A camera gimbal hangs from its drone on rubber balls, and this plate is the hung side. Datum: the vertical pan axis.

- Eighteen balls, evenly spaced on a 55 mm radius, the first on the x axis. Each has a 6.5 mm neck that buttons into a 2 mm plate.
- Four safety pins come down at radius 42 mm, at 55° and every 90° from there. They are hexagons of 5.5 mm across flats, with 15 mm washers below. They must not touch in normal flight, yet must catch the plate if the balls fail.
- The pan motor's rotor hangs underneath on four M3 screws on a 16 mm circle, at 45° to x. The gimbal's wires pass up the middle, through the 7 mm bore of the motor's shaft.

The gimbal weighs 1.5 kg with its camera; landings reach 3 g. Salt spray. 100 a year.

On average a ball takes 1.5 × 9.81 × 3 / 18 = 2.5 N in a hard landing, so the plate is lightly loaded. What it needs is flatness and low weight: 2 mm carbon-epoxy sheet, the thickness the balls' necks are made for, drilled and routed in one clamping.

At 126 mm across, it leaves 4.7 mm of rim outside the ball holes.

The safety pins pass through 10 mm holes. A hexagon of 5.5 mm is 6.4 mm over its corners, which leaves 1.8 mm all round for the balls to work. The 15 mm washer overlaps the hole by 2.5 mm, so it catches the plate.

An 8 mm hole in the middle passes the wires, but it stands back only 0.5 mm from the shaft's 7 mm bore. Over the plate's 2 mm, a wire that leans more than 14° rubs on the carbon edge, which is sharp and conducts. So both edges of the hole are broken by hand with fine abrasive paper, and the wires pass it in a silicone sleeve, 6 mm outside, 4 mm inside and 20 mm long. It runs from 8 mm above the plate to 10 mm down into the shaft, with a cable tie pulled tight round it just above the plate, so that it can't slip down. Four 16 mm windows at radius 35 mm, halfway between the safety pins, save about 2.5 g.

The part in build123d (millimetres):

```python
"""Lower disc."""

import math
from build123d import *

PLATE_T = 2
M3_CLEAR = 3.2
WIRE_HOLE = 8
DISC_D, BALLS, BALL_CIRCLE = 126, 18, 55
BALL_NECK = 6.5
DISC_WINDOW_AT, DISC_WINDOW_D = 35, 16
CATCHES = 4
CATCH_AT = 42
CATCH_ANGLE = 55
CATCH_HOLE = 10
GM_PCD = 16
UP = (Align.CENTER, Align.CENTER, Align.MIN)


def polar(r, angle, across=0):
    """The point r along a ray at that angle, and across to its left."""
    c, s = math.cos(math.radians(angle)), math.sin(math.radians(angle))
    return r * c - across * s, r * s + across * c


GM_ROTOR_BOLTS = [polar(GM_PCD / 2, 45 + 90 * k) for k in range(4)]
BALLS_AT = [polar(BALL_CIRCLE, 360 / BALLS * k) for k in range(BALLS)]
CATCHES_AT = [polar(CATCH_AT, CATCH_ANGLE + 360 / CATCHES * k) for k in range(CATCHES)]

with BuildPart() as disc:
    Cylinder(DISC_D / 2, PLATE_T, align=UP)
    Hole(WIRE_HOLE / 2)  # both edges are broken by hand, and the wires pass in a silicone sleeve
    with Locations(BALLS_AT):
        Hole(BALL_NECK / 2)
    with Locations(CATCHES_AT):
        Hole(CATCH_HOLE / 2)
    with PolarLocations(DISC_WINDOW_AT, CATCHES, CATCH_ANGLE - 180 / CATCHES):
        Hole(DISC_WINDOW_D / 2)
    with Locations(GM_ROTOR_BOLTS):
        Hole(M3_CLEAR / 2)

result = disc.part
```
